Electronics in the head of a lab cabinet need a carrier, so that they can be built up on the bench and then fixed to a wall. From the carrier's centre, x forward and y up, the wall has M4 threads at x = ±140, y = ±55 mm. A roof lies 94 mm above. The power board is 130 x 80 mm, on pressed-in M3 standoffs 10 mm long, at (-105, -7), (15, -7), (-105, 63), (15, 63) and (-45, 34). A pressure sensor takes two M4 screws at (54, 10) and (106, 10), which reach 5 mm behind its 3 mm lugs. Mains is on the board, so the carrier must be earthed through its screws. The parts weigh well under 1 kg. Yearly: 400.

The load is tiny; what matters is earthing, flatness and room behind for fasteners. A folded 1.2 mm steel sheet gives all three. It is zinc plated and not painted, so its fixing screws make the earth contact.

The deck is 260 x 150 mm and holds board and sensor side by side. Each end steps down and turns out into a 20 mm foot, like a shallow hat. The deck's top stands 12 mm off the wall, with 10.8 mm clear beneath it. The sensor's screws pass 3.8 mm through the sheet, so their tips stay 7 mm from the wall.

Holes of 4.5 mm in the feet take the wall screws, outside the deck where a driver reaches them straight on. Five 4.2 mm holes take the pressed standoffs, and two of 5.4 mm take M4 clinch nuts. Nothing then needs holding from behind. Laser cutting and four bends need no special tools at this volume.

The model, in FreeCAD:

```python
"""Tray."""

import FreeCAD as App
import Part
from FreeCAD import Vector
from math import cos, radians, sin

T = 1.2  # sheet; the inside radius of every bend is one thickness
TRAY_SIZE = (260, 150)
TRAY_H = 12
POWER_HOLES = [(x, y) for x in (-60, 60) for y in (-35, 35)] + [(0, 6)]

BOARD = Vector(-45, 28, 0)
SENSOR = Vector(80, 10, 0)
SCREWS = {  # M4 x 8, by what they fix; those that fix the tray also earth it
    "Tray": [Vector(i * (TRAY_SIZE[0] / 2 + 10), j * 55, 0) for i in (-1, 1) for j in (-1, 1)],
    "Pressure sensor": [SENSOR + Vector(i * 26, 0, 0) for i in (-1, 1)],
}
NUTS = {  # M4 clinch nuts, by the sheet that they are pressed into
    "Tray-1": SCREWS["Pressure sensor"],
}
CLEAR_M4 = 4.5
CLINCH_M4 = 5.4


def line(x0, z0, x1, z1):
    return Part.LineSegment(Vector(x0, -y, z0), Vector(x1, -y, z1)).toShape()


def bend(cx, cz, r, start, end):
    """Arc about (cx, cz) in the section, between two angles in degrees."""
    points = [Vector(cx + r * cos(radians(a)), -y, cz + r * sin(radians(a))) for a in (start, (start + end) / 2, end)]
    return Part.Arc(*points).toShape()


def holes(d, places):
    """Round holes through the tray's sheet at each place."""
    return [Part.makeCylinder(d / 2, TRAY_H + 2, p + Vector(0, 0, -TRAY_H - 1)) for p in places]


x, y = (size / 2 for size in TRAY_SIZE)
foot = x - T + 20
x1, z1 = x - 2 * T, -2 * T  # centre of the upper bend
x2, z2 = x + T, 2 * T - TRAY_H  # centre of the lower bend

section = Part.Wire([
    line(0, 0, x1, 0),
    bend(x1, z1, 2 * T, 90, 0),
    line(x, z1, x, z2),
    bend(x2, z2, T, 180, 270),
    line(x2, T - TRAY_H, foot, T - TRAY_H),
    line(foot, T - TRAY_H, foot, -TRAY_H),
    line(foot, -TRAY_H, x2, -TRAY_H),
    bend(x2, z2, 2 * T, 270, 180),
    line(x - T, z2, x - T, z1),
    bend(x1, z1, T, 0, 90),
    line(x1, -T, 0, -T),
    line(0, -T, 0, 0),
])
half = Part.Face(section).extrude(Vector(0, 2 * y, 0))
tray = half.fuse(half.mirror(Vector(0, 0, 0), Vector(1, 0, 0))).removeSplitter()

for d, places in (CLEAR_M4, SCREWS["Tray"]), (CLINCH_M4, NUTS["Tray-1"]), (4.2, [BOARD + Vector(*p, 0) for p in POWER_HOLES]):
    tray = tray.cut(holes(d, places))

result = tray
Part.show(result)
```
